Each guide roller of our gantry needs a cover that keeps fingers and dirt out and, at half of the stations, brings oil to its running face. Heights are from the carriage plate's face; other sizes are from the roller's axis.

- Roller: 62 mm across, from 1 to 23 mm high, its nut included. A 90° vee groove, 9 mm deep, runs round it.
- Rail: a straight bar whose vee edge runs in the roller's groove on one side. Its tip is 23 mm from the axis, and from 31 mm on it fills the height from 2 to 22 mm.
- Behind the rail: at half of the stations the beam. Its rail seat begins 32 mm from the axis, from 22 to 28 mm high, and its tube begins 26 mm from the axis, 28 mm above the face, with edges rounded to 12 mm. At the others the ram, which begins 35 mm from the axis and 22 mm above the face.
- At some places another plate crosses 30 mm above the face.
- Oil comes through a 4 mm tube with an M5 fitting, from the left or the right.

You may tap the carriage plate beside the roller. There is no load beyond knocks and the tube's pull. The cover has to come off without disturbing the roller. We use 960 a year, and one design must fit every station.

A milled hood in 6061-T6, anodised, gives threads for the oil fitting without inserts, and 960 a year can still be cut from plate.

The hood is 29 mm high, 1 mm under the crossing plate. A 68 mm bore leaves 3 mm round the roller and 3 mm of wall at the sides, and the 4 mm roof starts 2 mm above it. On the rail's side the wall is cut back to 20 mm from the axis, 3 mm short of the rail's tip, while the roof runs on to 30 mm and covers the meeting point.

The rear corners are cut off at 45°. Each of these faces has an M5 port at 14 mm height that breaks into the bore opposite the roller's groove. With one on each side, the same cover suits tubes from left and right. A port that stays free is closed with an M5 x 5 set screw, or it lets dirt in.

The port alone would let the oil out 11 mm from the groove's face, where it can run off down the wall. So the fitting's designer is asked for a brass tube, 2.5 mm across, pressed into the fitting's bore and standing 13.4 mm out from its shoulder, which ends it 25.5 mm from the roller's axis. That is about 1 mm clear of the groove, so each drop is wiped off by the roller.

Two ears, 12 mm high, take M6 screws 86 mm apart, outside the bore, so the roller stays untouched.

On the beam, though, the cover does not lift straight off: its roof overlaps the beam's tube by 4 mm and strikes it after 2 mm. It first has to slide away from the rail, once the oil fitting and any crossing plate are off. The bore is sized for that: in one of 66 mm the walls' ends would meet the roller after 3.5 mm, half a millimetre too soon. With 68 mm, slide the cover 4.5 mm. The roof then ends 25.5 mm from the axis, 0.5 mm clear of the tube. The walls' ends stand 27.5 mm to the side and 15.5 mm toward the rail, which is √(27.5² + 15.5²) = 31.6 mm from the axis, so they pass the 31 mm roller and the cover lifts out.

The model, in CadQuery:

```python
"""Roller cover."""

from math import cos, radians, sin
import cadquery as cq

HOOD_W, HOOD_Y, HOOD_H, HOOD_CORNER, HOOD_ROOM, HOOD_ROOF, HOOD_MOUTH = 74, (-30, 38), 29, 20, 68, 4, -20  # the room lets the hood slide out from under the beam's tube
EAR_X, EAR_D, EAR_H = 43, 13, 12
HOOD_SCREW_D = 6.6  # M6 clearance
OIL_PORT_R = (HOOD_W / 2 + HOOD_Y[1] - HOOD_CORNER) * cos(radians(45))
OIL_PORT_D, OIL_PORT_DEPTH, OIL_PORT_Z = 5, 7, 14

a, (front, back), c = HOOD_W / 2, HOOD_Y, HOOD_CORNER

# Ears, blended into the sides of the hood
ears = (
    cq.Workplane("XY")
    .rect(HOOD_W, 2 * (back - c))
    .extrude(EAR_H)
    .union(cq.Workplane("XY").slot2D(2 * EAR_X + EAR_D, EAR_D).extrude(EAR_H))
    .edges("|Z")
    .filter(lambda e: abs(abs(e.Center().x) - a) < 0.01 and abs(e.Center().y) < EAR_D)
    .fillet(5.5)
)

# Hood
body = (
    cq.Workplane("XY")
    .polyline([(-a, front), (a, front), (a, back - c), (a - c, back), (c - a, back), (-a, back - c)])
    .close()
    .extrude(HOOD_H)
    .union(ears)
)

# Room for the roller, open at the front
room = cq.Workplane("XY").circle(HOOD_ROOM / 2).extrude(HOOD_H - HOOD_ROOF)
mouth = (
    cq.Workplane("XY")
    .box(HOOD_W, HOOD_MOUTH - front, HOOD_H - HOOD_ROOF, centered=(True, False, False))
    .translate((0, front, 0))
)
body = body.cut(room).cut(mouth)

# Screw holes in the ears
body = body.cut(
    cq.Workplane("XY").pushPoints([(-EAR_X, 0), (EAR_X, 0)]).circle(HOOD_SCREW_D / 2).extrude(EAR_H)
)

# Oil ports in the slanted corners
for s in (-1, 1):
    port = cq.Plane(
        origin=(s * OIL_PORT_R * cos(radians(45)), OIL_PORT_R * sin(radians(45)), OIL_PORT_Z),
        xDir=(0, 0, 1),
        normal=(s, 1, 0),
    )
    body = body.cut(cq.Workplane(port).circle(OIL_PORT_D / 2).extrude(-OIL_PORT_DEPTH))

result = body
```
